On a relay's swinging armature, two live contact blades at 240 V must be held and kept insulated from the steel, with a 1,500 V test. Measure from the hinge line on the armature's pole side: x from the centre, y downward, z forward. The armature is 18 mm wide, 1.5 mm thick and reaches y 19.5; it has 2.1 mm holes at x ±4.4, y 5.4 for 2 mm steel rivets. Two steel prongs of the frame pass through notches in it at the hinge, at x ±6.6 to ±9 and y 0 to 1.6, and reach z 2.3; the carrier must clear them. The blades, 5 mm wide and 0.3 mm thick, lie at x ±9.8 with their backs at z 4.5, and each has two 1.3 mm holes at y 3.8 and 7.0. Their solder tails begin at y 0.8. A clamp plate, 6.8 mm high and centred at y 5.4, closes the stack from the front; around each rivet it has a collar 5.6 mm outside and 3.9 mm inside, reaching back to z 2.8. The collar's bore runs forward to z 6.0, and in line with each blade hole the plate's back has a 1.4 mm pocket, 0.9 mm deep. 100,000 a year.

The difficulty is the rivets: only 1.9 mm separates each from the edge of a live blade. The carrier is injection moulded in flame-retardant, glass-filled PBT, which insulates and stays stiff under the clamp.

Each rivet runs in a 3.8 mm sleeve that stands in a round moat 1.8 mm deep, and the clamp plate's collar fills the moat. The surface path between carrier and clamp plate must go down the moat and up the sleeve, about 6.5 mm in all.

A 1.2 mm apron, 26 mm wide, covers the armature's front from 2 mm below the hinge to 1.5 mm past its lower end. Skirts at both sides run back past its edges. Above, the blade seat continues 1.5 mm over the hinge line as a wall behind the solder tails.

Two 1.2 mm pegs per blade fix its position and angle. A middle pad, as thick as the blades, keeps the clamp plate from bowing between them.

The part in FreeCAD (millimetres):

```python
"""Blade carrier. Origin, x and z are the brief's, but y points up here: what lies below the hinge has a negative y."""

import math

import FreeCAD as App
import Part
from FreeCAD import Vector

DRAFT = 0.7
PLAY = 0.2
SIDES = (-1, 1)
QUARTERS = [(sx, sy) for sy in SIDES for sx in SIDES]
IRON_T = 1.5
CARRIER_W, APRON_T, APRON_L, CLAMP_DOWN, CLAMP_H = 26, 1.2, 21, 5.4, 6.8
SKIRT_H = 2.4
CARRIER_UP = 1.5
RIVET_X = 4.4
RIVET_HOLE = 2.1
SLEEVE_D, SLEEVE_TOP, SHROUD_D, MIDDLE_PAD, BLADE_PEG, BLADE_PEG_PITCH = 3.8, 5.9, 5.6, 2.4, 1.2, 3.2
POLE_X = 9.8
BLADE_T = 0.3
BLADE_SEAT = 4.5


def symmetric(half):
    """An outline from its right half; a corner is x, y and perhaps a radius."""
    return half + [(-x, *rest) for x, *rest in reversed(half)]


def outline(corners, z, inset=0):
    """A rectangular wire from its four corners, at height z, drawn in by inset."""
    mid_x = sum(corner[0] for corner in corners) / 4
    mid_y = sum(corner[1] for corner in corners) / 4
    points = [
        Vector(x - math.copysign(inset, x - mid_x), y - math.copysign(inset, y - mid_y), z)
        for x, y, *_ in corners
    ]
    bends = []
    for i, (x, y, *radius) in enumerate(corners):
        p = points[i]
        r = radius[0] - inset if radius else 0
        back = (points[i - 1] - p).normalize()
        ahead = (points[(i + 1) % 4] - p).normalize()
        bends.append((p + back * r, p + (back + ahead) * (r * (1 - math.sqrt(0.5))), p + ahead * r, r))
    edges = []
    for i, (start, middle, end, r) in enumerate(bends):
        edges.append(Part.LineSegment(bends[i - 1][2], start).toShape())
        if r:
            edges.append(Part.Arc(start, middle, end).toShape())
    return Part.Wire(edges)


def draw_in(height):
    """How far a drafted wall leans in over a height."""
    return height * math.tan(math.radians(DRAFT))


def drafted(corners, z, height):
    """A solid that narrows from the outline at z; a negative height goes down."""
    return Part.makeLoft([outline(corners, z), outline(corners, z + height, draw_in(abs(height)))], True, True)


rivet_places = [(s * RIVET_X, -CLAMP_DOWN) for s in SIDES]
peg_places = [(sx * POLE_X, sy * BLADE_PEG_PITCH / 2 - CLAMP_DOWN) for sx, sy in QUARTERS]

top = CLAMP_H / 2 - CLAMP_DOWN
apron_top = IRON_T + APRON_T

# Apron and skirts shield the armature from the blades
apron = symmetric([(CARRIER_W / 2, -APRON_L, 0.6), (CARRIER_W / 2, top)])
carrier = Part.Face(outline(apron, IRON_T)).extrude(Vector(0, 0, APRON_T))
skirts = []
for s in SIDES:
    outer, inner = s * CARRIER_W / 2, s * (CARRIER_W / 2 - APRON_T)
    skirt = [(outer, -APRON_L, 0.6), (outer, top), (inner, top), (inner, -APRON_L)]
    skirts.append(drafted(skirt, IRON_T, -SKIRT_H))

# Seat of the blades, and the wall between their tails and the hinge
seat = drafted(
    symmetric([(CARRIER_W / 2, top - CLAMP_H), (CARRIER_W / 2, CARRIER_UP, 0.6)]),
    apron_top,
    BLADE_SEAT - apron_top,
)
carrier = carrier.multiFuse(skirts + [seat]).removeSplitter()

# Each rivet's sleeve stands in a moat that takes a shroud of the clamp plate: 6.5 of creepage to the blade
for x, y in rivet_places:
    carrier = carrier.cut(
        Part.makeCylinder((SHROUD_D + PLAY) / 2, BLADE_SEAT - apron_top + 1, Vector(x, y, apron_top))
    )
sleeve_h = SLEEVE_TOP - apron_top
raised = [
    Part.makeCone(SLEEVE_D / 2, SLEEVE_D / 2 - draw_in(sleeve_h), sleeve_h, Vector(x, y, apron_top))
    for x, y in rivet_places
]

# keeps the clamp plate from bowing
pad_l = CLAMP_H - 2 * PLAY
raised.append(
    Part.makeBox(MIDDLE_PAD, pad_l, BLADE_T, Vector(-MIDDLE_PAD / 2, -CLAMP_DOWN - pad_l / 2, BLADE_SEAT))
)
raised += [Part.makeCylinder(BLADE_PEG / 2, 1, Vector(x, y, BLADE_SEAT)) for x, y in peg_places]
carrier = carrier.multiFuse(raised).removeSplitter()

for x, y in rivet_places:
    carrier = carrier.cut(Part.makeCylinder(RIVET_HOLE / 2, SLEEVE_TOP + 1, Vector(x, y, 0)))

result = carrier
Part.show(result)
```
